In each window of a transformer core, a block at the top and one at the bottom keep the ends of two neighbouring coils 12 mm off the earthed iron. From the middle of the window's edge, the window is 117 wide with corners of 15 mm radius; on each side the coil's outer winding ends between 5 and 25 out and its inner one between 37.5 and 55.5, with a 10 mm cooling duct between them that has an 8 mm stick at mid-depth and must breathe to front and rear. Other blocks leave 40 free to each side of mid-depth; the coils bring at most 320 N in a hard set-down, hot spots reach 220 °C, and 1,600 blocks are needed a year.

What is wanted is a hard insulating spacer that reaches both windings of both coils but hardly blocks the ducts. Pultruded glass polyester of a 220 °C grade comes as bar, and two saw cuts finish the part; varnish holds it in place.

The block is 12 thick, to fill the gap. On the iron it is 87 long, the flat between the window's corners. The ends slope out at 45 degrees to 111 at the coils, which clears the corners and reaches the far edge of each inner winding. With square ends 87 long it would catch only 6 of that winding's 18.

It is 20 wide and lies over the ducts' middle sticks, where the air is blocked already, so it covers only 6 of open duct on each side of a stick. The pressure is low even if the inner windings take everything: 320 / (2 × 18 × 20) = 0.44 MPa.

The part in CadQuery (millimetres):

```python
"""Coil block. Lies across the middle of a window, between the yoke and the ends of two coils. Origin: the middle of its back."""

import cadquery as cq

BUILD = 35
COIL_PITCH = 188
BLOCK_T = 12
CROSS_BLOCK_W = 20
WINDOW_R = 15
LOOP_PLAY = 1
WINDOW_W = COIL_PITCH - 2 * BUILD - LOOP_PLAY
BLOCK_L = WINDOW_W - 2 * WINDOW_R  # on the yoke; the ends are mitred to clear the window's corners

half = BLOCK_L / 2
block = (
    cq.Workplane("XZ")
    .polyline([(-half, 0), (half, 0), (half + BLOCK_T, BLOCK_T), (-half - BLOCK_T, BLOCK_T)])
    .close()
    .extrude(CROSS_BLOCK_W / 2, both=True)
)

result = block
```
